- The turning member of a spring-applied holding brake: clamped when the power is off, free at up to 4500 rpm when it is on.
- Must hold at least 0.32 N m with 53 N of spring force. Both counterfaces are phosphated steel.
- Datum: the fixed plate's friction face, z toward the armature. The plate is a ring, 18 mm inside and 26 mm outside.
- Spacers 7.55 mm long part plate and magnet. Between them lie this disc, a 2.4 mm armature and an air gap that must be 0.15 mm.
- Driven by a 13 mm square hub with 1.5 mm corner radii, full size up to z = 3.05, then tapering to z = 4.05. The disc must slide on it and be found by it blind at assembly.
- Notches in the armature begin 12 mm from the axis.
- Dry, warm, enclosed. 12,000 a year.

Torque comes from friction and radius, since the springs are given. A phenolic lining with a static friction of 0.4 on phosphated steel, bearing near its rim, does it. The disc is 23.6 mm across, just inside the armature's notches, and both faces are relieved by 0.3 mm inside 18.5 mm. The mean radius is then 10.6 mm, and two faces hold 2 × 0.4 × 53 × 0.0106 = 0.45 N m. The lining's pressure is only 53 / 164 = 0.3 MPa.

Thickness is what the gap leaves: 7.55 - 2.4 - 0.15 = 5 mm. Hot pressing can't hold that closely enough, so the disc leaves its mould with stock and is faced on both sides.

The square hole is 13.1 mm, so the disc slides freely; the price is a little backlash. Its edges are chamfered by 0.3 mm to help the hub find it. At the hole's corners 3.2 mm of lining remain.

The part in build123d (millimetres):

```python
"""Friction disc."""

import math
from build123d import *

LEAD_IN = 0.3
DISC_D, DISC_T, DISC_PLAY, DISC_RELIEF_D, DISC_RELIEF = 23.6, 5, 0.1, 18.5, 0.3  # the play on the hub gives 1.15 degrees of backlash
SQUARE = 13
SQUARE_R = 1.5


def lean(height, angle):
    return height * math.tan(math.radians(angle))


def outline(points, plane=Plane.XZ):
    """A closed outline through (u, v) or (u, v, corner radius); on XZ it is the half section of a turned shape."""
    with BuildSketch() as sketch:
        with BuildLine():
            Polyline([p[:2] for p in points], close=True)
        make_face()
        for u, v, radius in (p for p in points if len(p) == 3):
            fillet(sketch.vertices().sort_by_distance((u, v, 0))[0], radius)
    return plane * sketch.sketch


stock = 0

with BuildPart() as disc:
    with BuildSketch(Plane.XY.offset(-stock)):
        Circle(DISC_D / 2)
        RectangleRounded(SQUARE + DISC_PLAY, SQUARE + DISC_PLAY, SQUARE_R, mode=Mode.SUBTRACT)
    extrude(amount=DISC_T + 2 * stock)
    # Both faces are relieved, so that the lining bears near its rim
    for face, out in ((0, -1), (DISC_T, 1)):
        floor, top = face - out * DISC_RELIEF, face + out * stock
        revolve(outline([(0, floor), (DISC_RELIEF_D / 2, floor), (DISC_RELIEF_D / 2 + lean(DISC_RELIEF + stock, 15), top), (0, top)]), Axis.Z, mode=Mode.SUBTRACT)
    chamfer([edge for floor in disc.faces().filter_by(Plane.XY).sort_by(Axis.Z)[1:3] for edge in floor.inner_wires()[0].edges()], LEAD_IN)

result = disc.part
```
